- The flexible gear of a 30:1 strain wave reducer. It needs 60 teeth and is bent oval twice per input turn, over 3 billion times in its life.
- Heights run from its open end.
- Wave bearing: 79.756 mm outside when round, 11.81 wide, centred at 6.2 mm, its outer edges chamfered 0.6 mm. It is pushed in already oval, 0.85 mm out at two lobes.
- Fixed gear: 62 teeth from 1.2 to 11.2 mm, tips on 83.8 mm, roots on 85.9. It slides over this gear while that is round.
- Output flange: bore 60.5 mm, from 41.2 to 48.2 mm, with four 3 mm pins on 67 mm standing 4 mm out. Its recess is 82.4 mm.
- Inside the flange end sits a bearing carrier with a 58.04 mm spigot that ends at 43.2 mm. A 54.9 mm shaft passes through.
- Torque: 54 Nm rated, 100 peak, 200 in an emergency stop.
- 5,000 a year.

Endurance in bending decides this piece. A 42CrMo4 cup forging is tempered to at least 1,000 MPa before machining and never heated again, because so thin a wall would warp. It is turned, hobbed and finished while round.

Bending stress rises with thickness, so the tube is 0.4 mm and the rim under the roots 0.51 mm. The diaphragm tapers from 0.5 to 0.3 mm. Torque needs little: 200 Nm shears the diaphragm at 93 MPa where it thins to 0.3 mm. Root stress at rated torque is estimated at 345 MPa against about 375 of endurance, a thin margin that a running test must prove. At the 100 Nm peak there is none: the oval alone makes 290 MPa and the torque adds about 102, so the roots see 392, 17 over endurance. Each peak uses up life, and the arm meets one at every hard start and stop. So the forging must be tempered to at least 1,100 MPa instead of 1,000, which can still be hobbed: in proportion it endures about 412, 20 more than the peak asks. That too is thin, and the test must include as many peaks as the arm will see.

Tips on 83.7 mm pass the fixed gear with 0.05 mm all round. The cup cones when sprung, so its flanks have 1 degree of relief to bear on their whole width. A lead-in at the mouth helps the oval bearing enter.

The boss is ground 0.08 mm oversize for a press fit. Its 2.5 mm collar has four close holes for the pins.

The model, in CadQuery:

```python
"""Flexspline. The model's open end is at z = 0; LENGTH and the names in _Z count from the input shaft's rear end, 19.8 mm below it."""

import math
import cadquery as cq

BREAK = 0.3  # chamfer of plain edges
ROOT = 0.5  # radius in turned corners
BOSS_FIT = 0.08
CUP_PLAY = 0.02  # in the bore, because the race is bought
LENGTH = 68
CUP_Z = 19.8  # open end of the flexspline
WAVE_Z = 26  # middle of the wave bearing and of the circular spline's teeth
RATIO = 30
CUP_TEETH = 2 * RATIO
CUP_TIP_D = 83.7
HOBBED_SPACE = [(83.8, 3.61), (82.8, 2.87), (81.7, 2.05), (81.06, 1.42), (80.8, 0.72), (80.8, 0)]
CUP_SPACE = [(83.72, 4.02), (83.65, 3.84), (83.54, 3.7), (83, 3.15), (82.4, 2.57), (81.45, 0)]  # the finished flanks, over the balls
FLANK_RELIEF = 1  # degrees along each flank
TOOTH_LEAD = 0.5
WAVE_OD = 79.756
BOSS_D, BOSS_BORE = 60.5, 56
BOSS_L, BOSS_COLLAR_D, BOSS_COLLAR_H, NECK_D, NECK_L, NECK_R = 7, 72, 2.5, 59, 2, 0.6
SPIGOT_D, SPIGOT_Z = 58, 63  # seat of the bearing holder in the boss, and its floor
DIAPHRAGM, DIAPHRAGM_ROOT, DIAPHRAGM_TAPER_D = 0.3, 0.5, 67.5
CUP_WALL, CUP_CORNER_R, BAND_W, BAND_TAPER, BAND_R = 0.4, 1.2, 11.5, 3.5, 2
MOUTH_LEAD, MOUTH_LEAD_H = 0.3, 1.2  # with the outer race's edge it is wider than the wave
CUP_BORE, CUP_H = WAVE_OD + CUP_PLAY, LENGTH - CUP_Z
CUP_FLOOR_Z = LENGTH - BOSS_L - BOSS_COLLAR_H - NECK_L - DIAPHRAGM_ROOT
DOWEL_N = 4
DOWEL_PCD = 67
DOWEL_HOLE = 3.02
PLATE_PILOT_D = 90


def eased(before, corner, after):
    """Where a corner's chamfer or radius begins and ends, as (r, z), and the radius."""
    p, a, b = (cq.Vector(c[0] / 2, c[1]) for c in (corner, before, after))
    back, on = (a - p).normalized(), (b - p).normalized()
    radius = corner[3] if len(corner) == 4 else 0
    leg = radius / math.tan(back.getAngle(on) / 2) if radius else sum(corner[2:])
    return p + back * leg, p + on * leg, radius


def half_section(*corners):
    """Half the section of a turned piece. A corner is (diameter, z), (diameter, z, chamfer) or (diameter, z, 0, radius)."""
    ends = [eased(corners[k - 1], corner, corners[(k + 1) % len(corners)]) for k, corner in enumerate(corners)]
    section = cq.Workplane("XZ").moveTo(ends[-1][1].x, ends[-1][1].y)
    for start, end, radius in ends:
        section = section.lineTo(start.x, start.y)
        if radius:
            section = section.tangentArcPoint((end.x, end.y), relative=False)
        elif start != end:
            section = section.lineTo(end.x, end.y)
    return section.close()


def polar(d, angle):
    return d / 2 * math.cos(angle), d / 2 * math.sin(angle)


def space_points(space, angle=0):
    """The outline of the tooth space at that angle, anticlockwise from one tip round the root to the other."""
    return [polar(d, angle - width / d) for d, width in space] + [polar(d, angle + width / d) for d, width in space[-2::-1]]


def cup_space(z):
    """The cup's finished tooth space at that height above its mouth."""
    wider = 2 * (WAVE_Z - CUP_Z - z) * math.tan(math.radians(FLANK_RELIEF))
    return [(d, width + wider) for d, width in CUP_SPACE[:-1]] + CUP_SPACE[-1:]


def tooth_space(space, air_d, z=0):
    """The tooth space on +x at that height, open toward the diameter air_d."""
    points = space_points(space)
    outline = cq.Workplane("XY", origin=(0, 0, z)).moveTo(*points[0])
    for k in range(0, len(points) - 1, 2):
        outline = outline.threePointArc(points[k + 1], points[k + 2])
    return outline.lineTo(air_d / 2, points[-1][1]).lineTo(air_d / 2, points[0][1]).close()


floor, tube_d, boss_d = CUP_FLOOR_Z - CUP_Z, CUP_BORE + 2 * CUP_WALL, BOSS_D + BOSS_FIT
back, shoulder, neck_top = floor + DIAPHRAGM, CUP_H - BOSS_L, CUP_H - BOSS_L - BOSS_COLLAR_H
seat, run_out = SPIGOT_Z - CUP_Z, BAND_W + BAND_TAPER

cup = half_section(
    (CUP_BORE + 2 * MOUTH_LEAD, 0), (CUP_TIP_D, 0, TOOTH_LEAD), (CUP_TIP_D, BAND_W), (tube_d, run_out, 0, BAND_R),
    (tube_d, back, 0, CUP_CORNER_R + CUP_WALL), (DIAPHRAGM_TAPER_D, back), (NECK_D, floor + DIAPHRAGM_ROOT, 0, NECK_R), (NECK_D, neck_top, 0, NECK_R),
    (BOSS_COLLAR_D, neck_top), (BOSS_COLLAR_D, shoulder), (boss_d, shoulder, 0, ROOT), (boss_d, CUP_H, BREAK), (BOSS_BORE, CUP_H, BREAK),
    (BOSS_BORE, seat), (SPIGOT_D, seat, 0, ROOT), (SPIGOT_D, floor, BREAK), (CUP_BORE, floor, 0, CUP_CORNER_R), (CUP_BORE, MOUTH_LEAD_H),
).revolve(360, (0, 0, 0), (0, 1, 0))

finished = cq.Solid.makeLoft([tooth_space(cup_space(z), PLATE_PILOT_D, z).val() for z in (0, run_out)], True)
gap = tooth_space(HOBBED_SPACE, PLATE_PILOT_D).extrude(run_out).union(cq.Workplane(obj=finished))
gaps = cq.Workplane("XY").polarArray(0, 0, 360, CUP_TEETH).eachpoint(lambda loc: gap.val().moved(loc))
cup = cup.cut(gaps)

cup = (
    cup.copyWorkplane(cq.Workplane("XY", origin=(0, 0, shoulder)))
    .polarArray(DOWEL_PCD / 2, 0, 360, DOWEL_N)
    .cskHole(DOWEL_HOLE, DOWEL_HOLE + 2 * BREAK, 90, BOSS_COLLAR_H)
)

result = cup
```
